On the left plate of a portable cable reel sits a motor controller that needs a rain cover. The same cover carries the operator's fittings. Datum: the controller's centre on the plate's outer face; u to the rear, v up, mm.

- Controller: 54 wide, 96 high, its face 10 off the plate, plugs on top of that.
- Fittings, reached from the rear: emergency stop for a 22 hole, 47 deep and 38 high behind the panel; fuse holder for a 16 hole, 40 deep; supply socket for a 20 hole, 19 deep.
- Keep clear: screw heads 8 across at (56, 26) and (-50, 45), and a bearing housing from u 66. The plate ends at u -54 and v 69.
- Leads pass through the plate inside the cover, by two 20 holes at (32.5, 0) and (32.5, -27) with glands on the plate's inner side.
- No more than 85 off the plate.
- A hand may hit the stop with 100 N.
- Rain, and condensation inside.
- 150 a year.

At 150 a year an injection mould would not pay back, and sheet metal would need welded corners and a separate gasket seat. Printed PA12 gives walls, feet and gasket ledge in one piece.

The fittings set the depth. They stand in a column 38 off the plate, in front of the controller's plugs, with the stop on top where a hand finds it first. With nuts, leads and rounded edges the box is 65 mm deep outside. The box is 86 x 116, with 2 mm walls and 6 mm edge rounds that stiffen them.

Four feet for M4 screws stand outside the walls, placed between the plate's edge and the screw heads to be avoided. Inside the rim, a ledge stops 1.4 mm short of the plate and squeezes a 2 mm foam strip by 30 percent. A 5 mm hole in the floor drains condensation: surface tension can hold a column of about 6 mm in it, 4 mm of that above the floor, and the controller begins 12 mm above the floor. A 2 mm hole could hold about 15 mm, 13 mm of that above the floor, and the controller's lower edge would stand 1 mm deep in water. How far the 2 mm rear wall gives under a 100 N blow on the stop is to be tested.

The model, in CadQuery:

```python
"""Side box. The brief's datum lies at (-112, 88, 236); u runs along y, v along z, and the box stands off the plate toward -x."""

import cadquery as cq

Z = cq.Vector(0, 0, 1)
CLEAR = {1.6: 1.8, 2: 2.4, 2.5: 2.9, 3: 3.4, 4: 4.5, 5: 5.5, 6: 6.6, 8: 9}
REEL_X = 106
PLATE_T = 6
OUTSIDE = REEL_X + PLATE_T
BOX_OUTLINE, BOX_X, BOX_WALL, BOX_ROUND, BOX_PANEL = [(50, 174), (136, 174), (136, 290), (50, 290, 16)], 177, 2, 6, (50, 84, 226, 1.2)  # the raised panel on its front: width, height, middle, rise
GASKET, GASKET_GAP = (3, 2), 1.4  # the foam is squeezed by 30%
FITTINGS_X = 150
STOP_BUTTON_Z = 255
FUSE_Z = 224
INLET_Z = 197
REEL_BOARD_AT = (88, 236)


def ears(outline, *sides):
    """Places 6 outside the sides of an outline, each with the way inward."""
    ends = [(cq.Vector(*outline[k][:2]), cq.Vector(*outline[(k + 1) % len(outline)][:2]), t) for k, t in sides]
    return [(a + (b - a) * t - Z.cross(b - a).normalized() * 6, Z.cross(b - a).normalized()) for a, b, t in ends]


BOX_EARS = ears(BOX_OUTLINE, (1, 0.88), (2, 0.5), (3, 0.34), (3, 0.88))


def box_prism(x, deep, by=0):
    """The box outline, inset, from x toward -x."""
    (y0, z0), (y1, z1) = BOX_OUTLINE[0], BOX_OUTLINE[2]
    return (
        cq.Workplane("YZ", origin=(x, 0, 0))
        .moveTo((y0 + y1) / 2, (z0 + z1) / 2)
        .rect(y1 - y0 - 2 * by, z1 - z0 - 2 * by)
        .extrude(-deep)
        .edges("|X and (not (<Y and >Z))")
        .fillet(BOX_ROUND + 3 - by)
        .edges("|X and <Y and >Z")
        .fillet(BOX_OUTLINE[3][2] - by)
    )


def box_body(wall):
    """A lump with round edges on the outside of a plate, less a wall."""
    return box_prism(-OUTSIDE, BOX_X - OUTSIDE - wall, wall).faces("<X").edges().fillet(BOX_ROUND - wall)


def foot(at, inward):
    """A screw ear that runs into the side of the box."""
    seat = cq.Workplane(cq.Plane(origin=(-OUTSIDE, at.x, at.y), xDir=(0, inward.x, inward.y), normal=(-1, 0, 0)))
    return (
        seat.circle(5.5)
        .extrude(BOX_WALL)
        .union(seat.moveTo(7.5 / 2, 0).rect(7.5, 11).extrude(BOX_WALL))
        .cut(seat.circle(CLEAR[4] / 2).extrude(BOX_WALL))
    )


box = box_body(0)
for at, inward in BOX_EARS:
    box = box.union(foot(at, inward))
box = box.cut(box_body(BOX_WALL))

# ledge for the gasket
ledge_x = -OUTSIDE - GASKET_GAP
ledge = box_prism(ledge_x, BOX_WALL, BOX_WALL + 0.2 - 1).cut(
    box_prism(ledge_x, BOX_WALL, BOX_WALL + 0.2 + GASKET[0])
)
box = box.union(ledge)

panel = (
    cq.Workplane("XZ", origin=(-(OUTSIDE + BOX_X) / 2, min(BOX_OUTLINE)[0], BOX_PANEL[2]))
    .rect(*BOX_PANEL[:2])
    .extrude(BOX_PANEL[3])
    .edges("|Y")
    .fillet(3)
)
box = box.union(panel)

for z, d in ((STOP_BUTTON_Z, 22.4), (FUSE_Z, 16.4), (INLET_Z, 20.4)):
    box = box.cut(
        cq.Workplane("XZ", origin=(-FITTINGS_X, max(BOX_OUTLINE)[0], z)).circle(d / 2).extrude(BOX_WALL + 1)
    )

# drain, wide enough that surface tension holds no water up to the controller
box = box.cut(
    cq.Workplane("XY", origin=(-FITTINGS_X, REEL_BOARD_AT[0], min(BOX_OUTLINE)[1])).circle(5 / 2).extrude(BOX_WALL + 1)
)

result = box
```
